- Job: one of three posts that carry a vibrating motor above a toy's base plate. They stand in a right-angled triangle with short sides of 24.6 mm.
- Datum: the lower shoulder, on the post's axis. The upper shoulder is at 57 mm.
- Sockets: the same beyond both shoulders. 6.47 mm bore, chamfered 0.5 mm at the mouth, straight for 2.5 mm, then narrowing 0.8° a side down to 10.5 mm; a 5.5 mm throat ends at 14 mm and opens out behind.
- A 2.5 mm cable tie goes round the post at mid-height.
- Load on the three together: 34 g on top, and 1.15 N turning at 49 to 63 Hz, 42 mm above the upper shoulder. The tower must be stiffer than that rhythm and free of play.
- A child pushes it in with at most 50 N, and can pull it out again.
- 60,000 a year.

Stiffness and freedom from play decide this part. It is moulded in ABS, lying in the mould's parting, and is the same at both ends, so it can't go in upside down.

The body is a cross of 1.8 mm ribs, 10 mm wide. That is equally stiff both ways and has no thick core that would sink. Collars of 2 mm form the shoulders, and a 3 mm band in the middle takes the cable tie.

A pin that is tight all along would be too hard for a child. So the shank is 6.3 mm and touches in two places only: four nubs at the root, 6.57 mm across, grip 0.1 mm tight, and the end, split by a 1.2 mm slit, springs against the narrow part of the socket.

Two barbs spread behind the throat. Their backs are ramped, so a firm pull frees them.

The model, in CadQuery:

```python
"""Mast. The same at both ends, so that it goes in either way up. The origin is at mid-height, so the lower shoulder is at z = -28.5."""

import math
import cadquery as cq

PIN_D = 6.5  # mast pins
HAND_PRESS = 0.03  # interference on the diameter of a fit that the child pushes together; a shoulder and a barb locate each of these
GRIP_PRESS = 0.1  # the same on the four nubs that keep the mast free of play
BARB = 0.35
BARB_L = 1.8
LEAD_IN = 0.3
WALL_DRAFT = 1
PLATE_H = 10
PLATE_Z = 72  # underside over the floor
DECK_Z = PLATE_Z + PLATE_H
SOCKET_H = 6
CLAMP_Z = 145
CLAMP_H = 10.5
MAST_Z = DECK_Z + SOCKET_H
MAST_L, MAST_D, MAST_RIB, MAST_COLLAR, MAST_BAND = CLAMP_Z - MAST_Z, 10, 1.8, 2, 3
PIN_SEAT_L, PIN_NECK_D, PIN_CATCH_D, PIN_CATCH_AT, PIN_SLIT = 10, 5.3, 5.5, 14, (1.2, 13)  # slits: width and depth
PIN_ROOT_R = 0.5
SHANK_D = 6.3  # the pin's shank is straight, and only its springy end touches the tapered socket
NUB, NUB_ANGLE = 0.8, 70  # four square nubs grip at the pin's root, so that a child can push it home
NUB_D = PIN_D - HAND_PRESS + GRIP_PRESS


def turned(*outline):
    """A solid of revolution about z from (radius, z) corners."""
    return cq.Workplane("XZ").polyline(outline).close().revolve(360, (0, 0), (0, 1))


def barbs(r, ramp):
    """Two barbs, toward -x and +x, for a bore of radius r that ends at z = 0. Pressed together they just pass it; with a ramp a pull undoes them."""
    head = turned((0, 0), (r - ramp, 0), (r, ramp), (r, 2 * BARB), (r - BARB - 0.15, BARB_L), (0, BARB_L))
    return head.translate((-BARB, 0, 0)).union(head.translate((BARB, 0, 0)))


def slit(width, depth):
    """It parts a pin that ends at z = 0 into two prongs, and widens both ways from y = 0."""
    return cq.Workplane("XZ").slot2D(2 * depth, width, 90).extrude(PIN_D, both=True, taper=-WALL_DRAFT)


half, r, shank, neck = MAST_L / 2, MAST_D / 2, SHANK_D / 2, PIN_NECK_D / 2
flute = half - MAST_COLLAR - MAST_BAND / 2
ends = [cq.Location((0, 0, half)), cq.Location((0, 0, -half), (180, 0, 0))]
nub_end, nub_foot = PIN_ROOT_R + NUB, PIN_ROOT_R + NUB + 2 * LEAD_IN
nubs = (
    cq.Workplane("XY")
    .rarray(NUB_D * math.cos(math.radians(NUB_ANGLE)), 1, 2, 1)
    .rect(NUB, MAST_D)
    .extrude(nub_foot)
    .intersect(turned((0, 0), (NUB_D / 2, 0), (NUB_D / 2, nub_end), (shank, nub_foot), (0, nub_foot)))
)
pin = (
    turned((0, 0), (shank, 0), (shank, PIN_SEAT_L), (neck, CLAMP_H), (neck, PIN_CATCH_AT + BARB), (0, PIN_CATCH_AT + BARB))
    .union(barbs(PIN_CATCH_D / 2, ramp=BARB).translate((0, 0, PIN_CATCH_AT)))
    .cut(slit(*PIN_SLIT).translate((0, 0, PIN_CATCH_AT + BARB_L)))
)

mast = cq.Workplane("XY").circle(r).extrude(half, both=True)
for end in ends:
    mast = mast.union(cq.Workplane(obj=pin.val().moved(end)))
mast = (
    mast.edges("%CIRCLE")
    .filter(lambda e: abs(e.radius() - shank) < 1e-6 and abs(abs(e.Center().z) - half) < 1e-6)
    .fillet(PIN_ROOT_R)
)
for end in ends:
    mast = mast.union(cq.Workplane(obj=nubs.val().moved(end)))

# flutes leave a cross between the collars and the middle band
flutes = (
    cq.Workplane("XZ")
    .workplane(offset=r)
    .rarray(MAST_RIB + r, flute + MAST_BAND, 2, 2)
    .rect(r, flute)
    .extrude(MAST_RIB / 2 - r, taper=2 * WALL_DRAFT)
)
mast = mast.cut(flutes).cut(flutes.mirror("XZ"))

result = mast
```
